In a printer's ribbon drive, one small gear on a swinging holder drives either of two spools. Please design the gear; 30,000 a year.

- All gears are 0.75 module, 20°. The driving gear has 12 teeth, 9.0 mm away on the holder.
- The gear meshes with a 40-tooth spool gear at 19.5 mm, or with a 16-tooth pinion at 10.5 mm.
- It turns on a 3.9 mm rivet that leaves 2.8 mm between the holder and the rivet's 6 mm head.
- A wave washer, 7.4 mm outside, shares that space. It must stand 0.55 mm high to give its 2 N, which brakes the gear so that the holder swings when released.
- Tooth load up to 3 N, slow, without grease.

Centre distances fix the teeth: 9.0 mm from a 12-tooth gear at 0.75 module means 12 teeth here too. The thickness follows from the rivet: 2.8 less 0.55 for the washer leaves 2.25 mm, and the washer then holds the gear against the rivet's head with its full 2 N.

I mould it in acetal, which runs dry on steel, and gate it on one face. The bore is 4.1 mm, 0.2 over the rivet, so that moulding scatter does not add to the intended brake. Between bore and tooth roots 1.5 mm remains. The teeth are thinned for 0.15 mm of backlash in each mesh, since the gear has to find its way into two different wheels.

With 3 N on a tooth 2.25 mm wide, bending stress is about 8 MPa, which acetal carries easily. There is no hub; both faces are flat for the washer and the head.

CAD program (FreeCAD, mm):

```python
"""Planet."""

from math import acos, cos, degrees, pi, radians, sin, tan
import FreeCAD as App
import Part
from FreeCAD import Vector


def polar(r, angle):
    return Vector(r * cos(radians(angle)), r * sin(radians(angle)), 0)


PIVOT = 4
PLAY = 0.1
GEAR_BORE = PIVOT + PLAY
MODULE, BACKLASH, FACE = 0.75, 0.15, 3
PINION = 12
PLANET_GRIP, WAVE_H = FACE - 0.2, 0.55  # the planet and its wave washer under the rivet's head


def gear_teeth(teeth, low, high, backlash=BACKLASH, sunk=0):
    """Extrudes a 20 degree involute gear with a tooth on +x; sunk lowers its tips and roots."""
    pitch = MODULE * teeth / 2
    base, root, tip = pitch * cos(radians(20)), pitch - 1.25 * MODULE - sunk, pitch + MODULE - sunk
    half = degrees((pi * MODULE - backlash) / 4 / pitch + tan(radians(20)) - radians(20))
    start = max(base, root)
    flank = [(r, half - degrees(tan(acos(base / r)) - acos(base / r))) for r in (start, (start + tip) / 2, tip)]
    step, foot = 360 / teeth, flank[0][1]
    edges = []
    for k in range(teeth):
        rise = [polar(r, k * step - side) for r, side in flank]
        fall = [polar(r, k * step + side) for r, side in flank]
        edges.append(Part.Arc(rise[0], rise[1], rise[2]).toShape())
        edges.append(Part.LineSegment(rise[2], fall[2]).toShape())
        edges.append(Part.Arc(fall[2], fall[1], fall[0]).toShape())
        gap = [fall[0]]
        if root < base:
            gap += [polar(root, k * step + foot + 1), polar(root, (k + 1) * step - foot - 1)]
        gap.append(polar(start, (k + 1) * step - foot))
        edges += Part.makePolygon(gap).Edges
    wheel = Part.Face(Part.Wire(edges)).extrude(Vector(0, 0, high - low))
    return wheel.translated(Vector(0, 0, low))


gear = gear_teeth(PINION, 0, PLANET_GRIP - WAVE_H)
gear = gear.cut(Part.makeCylinder(GEAR_BORE / 2, FACE + 2, Vector(0, 0, -1)))

result = gear
Part.show(result)
```
